This is the fixed half of a pair of locking clamp pliers, held in a gloved hand in a damp, dusty workshop; 60,000 are needed a year. With x rearward from the main pivot and y up from the adjusting screw's axis, it holds that pivot's 7 mm rivet at y = -6, a 7 mm moving jaw turning on it, and a fixed jaw whose 7.3 mm thick tang enters from above between x = -23 and -3.5 and brings in 2 kN from x = -113. A 4.5 mm hole runs through the tang at x = -17, y = 4.2. At the rear it carries a 3/8-16 UNC screw and guides a 5 mm thick link, whose round heel (6.6 mm radius, centre at y = -0.6, a 6 mm round lug standing 2 mm out on one side) travels from x = 82 to 114 and pushes with 6.8 kN rearward and 3.1 kN upward, while a return spring pulls on it at about x = 65 with 36 N.

One pressed channel can do all of this. I use 2.5 mm 16MnCr5: soft for closing and brazing, then case hardened where the heel rubs. The cheeks stand 7.4 mm apart, which gives the moving jaw 0.2 mm a side and the tang a 0.05 mm brazing gap. The tang enters by a 23.5 mm window, and a punched dimple in each cheek holds it for the furnace.

Behind the waist the section closes to a grip 17 mm wide. Its inner back lies 6 mm above the axis, so the heel bears there. Lips with a 5.6 mm slot guide the link and retain its lug, which enters through a 9.4 mm wide keyhole. At the rear end of the travel they still cover about half of the lug.

The rear closes to a 13 mm neck, brazed along its seam and tapped over 11 mm. That saves a threaded bush but leaves only 1.7 mm of wall. A 3 mm tab lanced from the back takes the spring.

The model, in CadQuery:

```python
"""Fixed handle. With the jaw's tang in it, its lips and neck are closed and its cheeks staked."""

import cadquery as cq

A = (0, -6)  # moving jaw in the fixed handle
STAKE = (-17, 4.2)  # each cheek is punched into a hole in the fixed jaw's tang
PLAY = 0.2  # on each side of the moving jaw
JAW_T = 7
TANG_FROM, TANG_TO, TANG_R = -23, -3.5, 1.5  # through the handle's back, and brazed to both cheeks
ROOT_R = 3  # between the tang's front and the shoulder, where the clamping force pulls hardest
FRAME_T = 2.5
GAP = JAW_T / 2 + PLAY  # half the room between the cheeks
CHEEK = GAP + FRAME_T
GRIP_R = 8.5
NECK_R, NECK_FROM, NECK_TO = 6.5, 126.5, 137.5  # tapped once its seam is brazed
FRONT_ROWS = [(-30, 14.5, -34, CHEEK, 4, 4), (-15, 13.3, -34, CHEEK, 4, 4), (0, 12.1, -33, CHEEK, 4.1, 4), (15, 10.7, -30, CHEEK, 4.6, 4),
              (30, 9.4, -26, 6.3, 5.3, 4.2), (45, 8.6, -20.5, 6.8, 5.9, 4.8), (60, 8.4, -14.5, 7.6, 6.3, 5.6), (72, GRIP_R, -10.6, 8.3, 6.3, 6.3),
              (84, GRIP_R, -9.5, GRIP_R, 6.3, 6.5)]
REAR_ROWS = [(115, *FRONT_ROWS[-1][1:]), (119, 8.4, -9, 8.4, 6.7, 7), (123, 7.8, -7.9, 7.8, 7.1, 7.2),
             (NECK_FROM, NECK_R, -NECK_R, NECK_R, NECK_R - 0.1, NECK_R - 0.1)]
CHEEK_EDGE = [(145, 20, 0), (-28.5, 20, 0), (-27, -3, 60), (-20, -27, 15), (20, -18.2, 80), (53, -9.5, 45), (70, -9.3, 8)]
LIP_EDGE = [(80, -12, 0), (145, -12, 0)]
SLOT_FROM, SLOT_TO, SLOT_W = 60, 125.5, 5.6
KEYHOLE = (12.5, 9.4, 3)  # lets the link's lug in behind the lips
WINDOW_FROM, WINDOW_TO = TANG_FROM - ROOT_R + 0.5, TANG_TO + TANG_R  # clears the tang's fillets
WINDOW_AT, WINDOW = (WINDOW_FROM + WINDOW_TO) / 2, (WINDOW_TO - WINDOW_FROM, 2 * GAP)
DIMPLE_D, DIMPLE_DEPTH, STAKE_D = 5.4, 1.3, 4.5
TAB_X, TAB_L, TAB_W = 60, 9.5, 3  # lanced from the back for the spring
TAB = [(TAB_X + x, y, r) for x, y, r in [(0, 8.4, 0), (4, 2.9, 1), (7.5, 2.4, 0.5), (7.2, 0, 0.5), (2.6, 0.6, 3), (-2.1, 7, 0)]]
THREAD = 9.525
MAIN_RIVET = (7, 10.5, 2.2, 2 * CHEEK)
MAIN_HOLE = MAIN_RIVET[0] + 0.1


def outline(corners):
    """A face from corners (x, y, radius), drawn anticlockwise."""
    if sum(a[0] * b[1] - b[0] * a[1] for a, b in zip(corners, corners[1:] + corners[:1])) < 0:
        corners = corners[::-1]
    face = cq.Face.makeFromWires(cq.Wire.makePolygon([(x, y, 0) for x, y, _ in corners], close=True))
    for x, y, r in corners:
        if r:
            corner = cq.Vector(x, y, 0)
            face = face.fillet2D(r, [min(face.Vertices(), key=lambda v: (v.Center() - corner).Length)])
    return face


def plate(corners, thickness):
    """An outline as a plate, centred on the XY plane."""
    face = outline(corners).moved(cq.Location((0, 0, -thickness / 2)))
    return cq.Solid.extrudeLinear(face, cq.Vector(0, 0, thickness))


def section(x, back, belly, half, back_r, belly_r, wall=0):
    """A rounded box across the handle at x, from back to belly, less a wall all round."""
    back, belly, half, back_r, belly_r = back - wall, belly + wall, half - wall, back_r - wall, belly_r - wall
    face = outline([(back, half, back_r), (belly, half, belly_r), (belly, -half, belly_r), (back, -half, back_r)])
    return face.moved(cq.Location(cq.Plane.named("YZ", (x, 0, 0))))


def fixed_hull(wall=0):
    """The fixed handle as a solid, less a wall."""
    front = [section(*row, wall) for row in FRONT_ROWS]
    rear = [section(*row, wall) for row in REAR_ROWS]
    return (
        cq.Workplane(obj=cq.Solid.makeLoft([face.outerWire() for face in front]))
        .union(cq.Workplane(obj=cq.Solid.extrudeLinear(front[-1], cq.Vector(REAR_ROWS[0][0] - FRONT_ROWS[-1][0], 0, 0))))
        .union(cq.Workplane(obj=cq.Solid.makeLoft([face.outerWire() for face in rear])))
        .union(cq.Workplane(obj=cq.Solid.extrudeLinear(rear[-1], cq.Vector(NECK_TO - NECK_FROM, 0, 0))))
    )


def lip_cutter(length, width, radius):
    """A rounded slot through the lips that ends at SLOT_TO."""
    return (
        cq.Workplane("XZ", origin=(SLOT_TO - length / 2, 0, 0))
        .rect(length, width)
        .extrude(15)
        .edges("|Y")
        .fillet(radius)
    )


window = cq.Workplane("XY", origin=(WINDOW_AT, FRONT_ROWS[0][1], 0)).box(WINDOW[0], 14, WINDOW[1])
main_hole = cq.Workplane("XY", origin=(*A, 0)).circle(MAIN_HOLE / 2).extrude(15, both=True)
thread = cq.Workplane("YZ", origin=(REAR_ROWS[1][0], 0, 0)).circle(THREAD / 2).extrude(NECK_TO - REAR_ROWS[1][0])
slot = lip_cutter(SLOT_TO - SLOT_FROM, SLOT_W, 2).union(lip_cutter(*KEYHOLE))  # the slot between the lips
tab_hole = cq.Workplane("XY", origin=(TAB_X, GRIP_R, 0)).box(TAB_L, 8, TAB_W, centered=(False, True, True))

handle = (
    fixed_hull()
    .cut(fixed_hull(FRAME_T))
    .intersect(cq.Workplane(obj=plate(CHEEK_EDGE + LIP_EDGE, 30)))
    .cut(window)
    .cut(main_hole)
    .cut(thread)
    .cut(slot)
    .cut(tab_hole)
    .union(cq.Workplane(obj=plate(TAB, TAB_W)))
)

for side in (1, -1):
    stake = cq.Solid.makeCone(
        STAKE_D / 2, STAKE_D / 4, DIMPLE_DEPTH, cq.Vector(*STAKE, side * GAP), cq.Vector(0, 0, -side)
    )
    dimple = cq.Solid.makeCone(
        0, DIMPLE_D, 2 * DIMPLE_DEPTH, cq.Vector(*STAKE, side * (CHEEK - DIMPLE_DEPTH)), cq.Vector(0, 0, side)
    )
    handle = handle.union(cq.Workplane(obj=stake)).cut(cq.Workplane(obj=dimple))

result = handle
```
